A walking toy stands on this foot alone for half of each stride. Datum: the leg's mid-plane, x = 0 (outward positive); y rearward; z = 0 at the sole.

- Toy weight 2.2 N, centred over the plane x = −30. It must stay up on a 3° slope.
- Leg: two shells that close round the foot, with a notch 8.5 mm high and about 11 mm wide, narrowing to about 10 mm at its rear. A 4.4 mm cross pin lies at y = −11.5, z = 11.2, with 7 mm free to either side of x = 0.
- Opposite foot: the mirror image about x = −30, half a turn out of step. The two may overlap in plan but must not touch.
- The foot lands rear end first, on tables and wooden floors.
- Drops from 0.85 m.
- 100,000 a year; the moulder wants few slides.

The weight hangs 30 mm inside the leg, so the foot must reach further than that. Two cross bars do it. The inner front prong is 43.5 mm long and the inner rear one 36 mm, which puts their tips 13.5 and 6 mm past the weight's plane. Open bars let the other foot step over. The rear inner prong ends in a tongue less than 2 mm thick, so the two can pass.

ABS, moulded hollow from below with 1.2 mm walls and ribs, keeps it light and stiff. Pads under the inner tips stand 1.5 mm below the sole, to take up sag and play.

The leg's weight rests on top of the spine, so the pin only carries the foot when it hangs. The eye can then be an arch open to the sole, which needs no slide. Behind y = 16 the sole rises at 27°, so the foot lands on its rear bar and not on its heel.

The part in CadQuery (millimetres):

```python
"""Left foot."""

import math
import cadquery as cq

SIDE = "YZ"
PLAN = "XY"
DRAFT = 1.0
PIN_DRAFT = 0.6  # bosses, ribs and bores
SHUT_OFF = 4  # where the mould's halves shut on each other
RIB_T = 1.1
HOOF_Y = -11.5
ANKLE, ANKLE_PIN_D = (HOOF_Y, 11.2), 4.4
SPINE_W, SPINE_H, SPINE_DRAFT, FOOT_WALL, FOOT_ROUND = 9, 8.5, 1.5, 1.2, 0.5
SPINE = [(-58.5, 0), (-58, 6.5), (-52.5, 11.6), (-45.5, 11.2), (-43, SPINE_H), (4, SPINE_H), (16, 7.5, 6), (20, 3.5), (20.5, 0)]
SPINE_PLAN = [(SPINE_W / 2, -63), (SPINE_W / 2, -47), (6.2, -19, 300), (SPINE_W / 2, 11), (SPINE_W / 2, 25)]
SPINE_RIBS, EJECTOR_AT = [-42, -33, -17.5, -5.5, 5], 0.72
SOLE_END, HEEL_RISE = 16, 27  # behind this the sole rises, so that the foot lands on its rear bar and not on its heel
BARS = [(-47, 43.5, 31), (11, 36, 29)]
BLADE = [(3.5, 0.3, 6.2), (18.5, -0.1, 5), (22, -0.7, 1.1), (BARS[1][1], -0.9, 0.8)]  # reach, underside and top: full height up to the tongue
BLADE_SWEEP, BLADE_CORED = 5, 17  # degrees; reach
PAD_L, PAD_DROP = 2.5, 1.5  # the pads under the inner tips stand below the sole by what leg and prongs give under load
PRONG_ROOT, PRONG_TIP, PRONG_LIFT, PRONG_END, PRONG_EDGE = (9, 6.4), (5.4, 4.4), 0.6, 2.5, 1.5  # width and height
LUG_R, LUG_X = 4.6, 3  # round the ankle pin


def lean(high, angle=DRAFT):
    return high * math.tan(math.radians(angle))


def polar(radius, angle, about=(0, 0)):
    return about[0] + radius * math.cos(math.radians(angle)), about[1] + radius * math.sin(math.radians(angle))


def bearing(a, b):
    return math.degrees(math.atan2(b[1] - a[1], b[0] - a[0]))


def box(u0, u1, v0, v1):
    return [(u0, v0), (u1, v0), (u1, v1), (u0, v1)]


def both_sides(half):
    return [*half, *[(-p[0], *p[1:]) for p in reversed(half)]]


def strip(a, b, width):
    """The outline of a bar from a to b."""
    way = bearing(a, b)
    return [polar(width / 2, way + turn, p) for p, turn in ((a, -90), (b, -90), (b, 90), (a, 90))]


def inset(outline, by):
    """The outline moved inward, by one distance or by one for each edge. A chamfer that is used up drops out."""
    count = len(outline)
    by = by if isinstance(by, list) else [by] * count
    spots = [cq.Vector(p[0], p[1]) for p in outline]
    way = math.copysign(1, sum(spots[k - 1].cross(spots[k]).z for k in range(count)))
    edges = []
    for k, (spot, back) in enumerate(zip(spots, by)):
        along = (spots[(k + 1) % count] - spot).normalized()
        edges.append((spot + cq.Vector(-along.y, along.x) * (way * back), along, back, (*outline[k], 0)[2]))
    while True:
        moved = []
        for (p, a, before, _), (q, b, after, radius) in zip(edges[-1:] + edges, edges):
            turn = a.cross(b).z
            spot = p + a * ((q - p).cross(b).z / turn)
            moved.append((spot.x, spot.y, radius and max(radius - math.copysign(1, turn * way) * (before + after) / 2, 0.2)))
        lengths = [(cq.Vector(q[0], q[1]) - cq.Vector(p[0], p[1])).dot(edge[1]) for p, q, edge in zip(moved, moved[1:] + moved, edges)]
        if min(lengths) > 0.01:
            return moved
        del edges[lengths.index(min(lengths))]


def sketch(outline, plane=SIDE, offset=0.0):
    """A closed wire on the plane, from straight edges and corner arcs."""
    spots, runs = [cq.Vector(p[0], p[1]) for p in outline], []
    for k, spot in enumerate(spots):
        a, b = (spots[k - 1] - spot).normalized(), (spots[(k + 1) % len(spots)] - spot).normalized()
        radius, half = outline[k][2] if len(outline[k]) > 2 else 0, a.getAngle(b) / 2
        reach = radius / math.tan(half)
        runs.append([spot + a * reach, spot + (a + b).normalized() * (radius / math.sin(half) - radius), spot + b * reach] if radius else [spot])
    wire = cq.Workplane(plane).workplane(offset=offset).moveTo(runs[0][0].x, runs[0][0].y)
    for k, run in enumerate(runs):
        if k:
            wire = wire.lineTo(run[0].x, run[0].y)
        if len(run) > 1:
            wire = wire.threePointArc(run[1], run[2])
    return wire.close()


def loft(sections):
    return cq.Workplane(obj=cq.Solid.makeLoft([section.val() for section in sections], True))


def corners(part):
    """The sharp edges of a part that stand out."""
    found = []
    for edge in part.Edges():
        spot = edge.positionAt(0.5)
        faces = edge.ancestors(part, "Face").Faces()
        a, b = faces[0].normalAt(spot), faces[-1].normalAt(spot)
        # beside a hollow edge this point lies in the material
        if math.degrees(a.getAngle(b)) > 30 and not part.isInside(spot + (a - b) * 0.02):
            found.append(edge)
    return found


def pad(outline, top, edge=0.0, wall=0.0, base=0.0, draft=DRAFT):
    """A drafted pad from base to top with a chamfered edge; with wall, the room inside it."""
    way, high, edge = math.copysign(1, top - base), abs(top - base) - wall, edge and max(edge - 0.6 * wall, 0)
    levels = [(0, 0), (high - edge, lean(high - edge, draft))] + [(high, lean(high, draft) + edge)] * bool(edge)
    return loft([sketch(inset(inset(outline, wall), back), PLAN, base + way * rise) for rise, back in levels])


def prism(outline, base, top):
    return sketch(outline, SIDE, base).extrude(top - base)


def post(at, d, root, tip):
    """The hole of a core pin, downward from its root: d across at the tip, and wider toward the root."""
    high = root - tip
    return cq.Workplane(obj=cq.Solid.makeCone(d / 2 + lean(high, PIN_DRAFT), d / 2, high, cq.Vector(*at, root), cq.Vector(0, 0, -1)))


def prong_size(x, reach):
    """Half width and height of a prong, so far from the middle of the spine."""
    width, high = (a + (b - a) * x / abs(reach) for a, b in zip(PRONG_ROOT, PRONG_TIP))
    return width / 2, high


def across_prong(x, reach, tilt):
    way = math.copysign(1, reach)
    return cq.Plane((way * x, 0, 0), (0, 1, 0), (1, 0, lean(way, tilt)))


def prong(y, reach):
    """A tapered half of a cross bar, from the spine out to reach."""
    sections = []
    for x, tilt in ((SPINE_W / 2 - 1, -2 * DRAFT), (abs(reach), 2 * DRAFT)):
        half, top = prong_size(x, reach)
        outline = [(half, PRONG_LIFT), (half - 0.25, top - PRONG_EDGE), (half - 0.25 - PRONG_EDGE * 0.8, top)]
        sections.append(sketch([(y + u, v) for u, v in both_sides(outline)], across_prong(x, reach, tilt)))
    return loft(sections)


def groove(y, reach, side):
    """The room under a prong on one side of its rib, with a round roof."""
    sections, low, rib_side = [], PRONG_LIFT - 1, RIB_T / 2
    for x, tilt in ((SPINE_W / 2 + 0.3, -2 * DRAFT), (abs(reach) - PRONG_END - FOOT_WALL, 2 * DRAFT)):
        half, top = (size - FOOT_WALL for size in prong_size(x, reach))
        r = 0.45 * (half - 0.25 - rib_side)
        outline = [(rib_side - 0.07, low), (half, low), (half - 0.25, top - 0.2, r), (rib_side, top - 0.2, r)]
        sections.append(sketch([(y + side * u, *rest) for u, *rest in outline], across_prong(x, reach, tilt)))
    return loft(sections)


def blade_section(x, low, top, wall=0.0, tilt=0.0):
    """Across the rear inner prong, widest where the other prongs' undersides lie; with wall, across the room under it."""
    y, reach, _ = BARS[1]
    half = (PRONG_ROOT[0] + (PRONG_TIP[0] - PRONG_ROOT[0]) * x / reach) / 2
    outline = [(half - wall - 0.3, low - 1), (half - wall - 0.9, top - wall)] if wall else [(half - 0.4, low), (half, PRONG_LIFT), (half - 1.2, top)]
    return sketch([(y + lean(x, BLADE_SWEEP) + u, v) for u, v in both_sides(outline)], cq.Plane((-x, 0, 0), (0, 1, 0), (1, 0, -lean(1, tilt))))


def blade(wall=0.0):
    """The rear inner prong; with wall, the room under its thick part."""
    if not wall:
        return loft([blade_section(*level) for level in BLADE])
    root, knee = BLADE[:2]
    level = lambda x: [a + (b - a) * (x - root[0]) / (knee[0] - root[0]) for a, b in zip(root, knee)]
    return loft([blade_section(*level(x), wall, tilt) for x, tilt in ((SPINE_W / 2 + 0.3, -2 * DRAFT), (BLADE_CORED, 2 * DRAFT))])


def heel_wedge():
    end = SPINE[-1][0] + 1
    return prism([(SOLE_END, 0), (end, 0), (end, lean(end - SOLE_END, HEEL_RISE))], -SPINE_W, SPINE_W)


def tip_pad(y, reach):
    """The pad under an inner tip, ramped in front."""
    half = PRONG_TIP[0] / 2 - 0.2
    top, sole = box(0.2 - reach, PAD_L + 0.2 - reach, y - half, y + half), box(0.3 - reach, PAD_L - reach, y, y + half - 0.1)
    return loft([sketch(top, PLAN, PRONG_LIFT), sketch(sole, PLAN, -PAD_DROP)])


FULL_PRONGS = [(BARS[0][0], -BARS[0][1]), *[(y, outer) for y, _, outer in BARS]]


def foot_body(wall=0.0):
    body = prism(inset(SPINE, [wall] * (len(SPINE) - 1) + [-int(bool(wall))]), -SPINE_W, SPINE_W)
    body = body.intersect(pad(both_sides(SPINE_PLAN), SPINE[2][1] + 0.1, 1.5, wall, base=-int(bool(wall)), draft=SPINE_DRAFT))
    if not wall:
        for y, reach in FULL_PRONGS:
            body = body.union(prong(y, reach))
    return body.union(blade(wall))


def ankle_eye():
    """The arch that the ankle pin passes through, open to the sole."""
    (y, z), r = ANKLE, ANKLE_PIN_D / 2 + 0.15
    eye = prism([(y - r - 0.2, 2), (y + r + 0.2, 2), (y + r, z + r, r - 0.1), (y - r, z + r, r - 0.1)], -SPINE_W, SPINE_W)
    return eye.intersect(pad(box(-LUG_X - 0.35, LUG_X + 0.35, -30, 10), 20, base=SPINE_H - 2, draft=SHUT_OFF))


def make_foot_left():
    room = foot_body(FOOT_WALL)
    for y in SPINE_RIBS:
        room = room.cut(pad(box(-SPINE_W / 2 - 0.3, SPINE_W / 2 + 0.3, y - 0.65, y + 0.65), -2, base=12, draft=PIN_DRAFT))
    along_blade = [(-x, BARS[1][0] + lean(x, BLADE_SWEEP)) for x in (SPINE_W / 2 - 0.3, BLADE_CORED + 1)]
    room = room.cut(pad(strip(*along_blade, RIB_T), -2, base=7, draft=PIN_DRAFT))
    bays = []
    for bay in room.solids().vals():
        edges = [edge for edge in corners(bay) if edge.positionAt(0.5).z > 0]
        bays.extend(bay.fillet(FOOT_ROUND, edges).Solids())
    room = cq.Workplane(obj=cq.Compound.makeCompound(bays))
    for y, reach in FULL_PRONGS:
        for side in (1, -1):
            room = room.union(groove(y, reach, side))
        room = room.cut(post((EJECTOR_AT * reach, y), 2, 7, -2))

    lug = prism([(ANKLE[0] - LUG_R - 0.2, SPINE_H - 1), (ANKLE[0] + LUG_R + 0.2, SPINE_H - 1), (ANKLE[0] + LUG_R, ANKLE[1] + LUG_R, LUG_R - 0.1), (ANKLE[0] - LUG_R, ANKLE[1] + LUG_R, LUG_R - 0.1)], -SPINE_W, SPINE_W)
    lug = lug.intersect(pad(box(-LUG_X, LUG_X, -30, 10), 20, base=SPINE_H - 1, draft=2))

    foot = foot_body().union(lug)
    for (y, inner, _), sweep in zip(BARS, (0, BLADE_SWEEP)):
        foot = foot.union(tip_pad(y + lean(inner, sweep), inner))
        # collar at the prongs' roots
        collar = prism([(y - 5.2, 0), (y + 5.2, 0), (y + 4.9, 7.4, 3.5), (y - 4.9, 7.4, 3.5)], -SPINE_W, SPINE_W)
        foot = foot.union(collar.intersect(pad(box(-SPINE_W / 2 - 1.2, SPINE_W / 2 + 1.2, y - 6, y + 6), SPINE_H)))
    return foot.cut(room).cut(ankle_eye()).cut(heel_wedge())


result = make_foot_left()
```
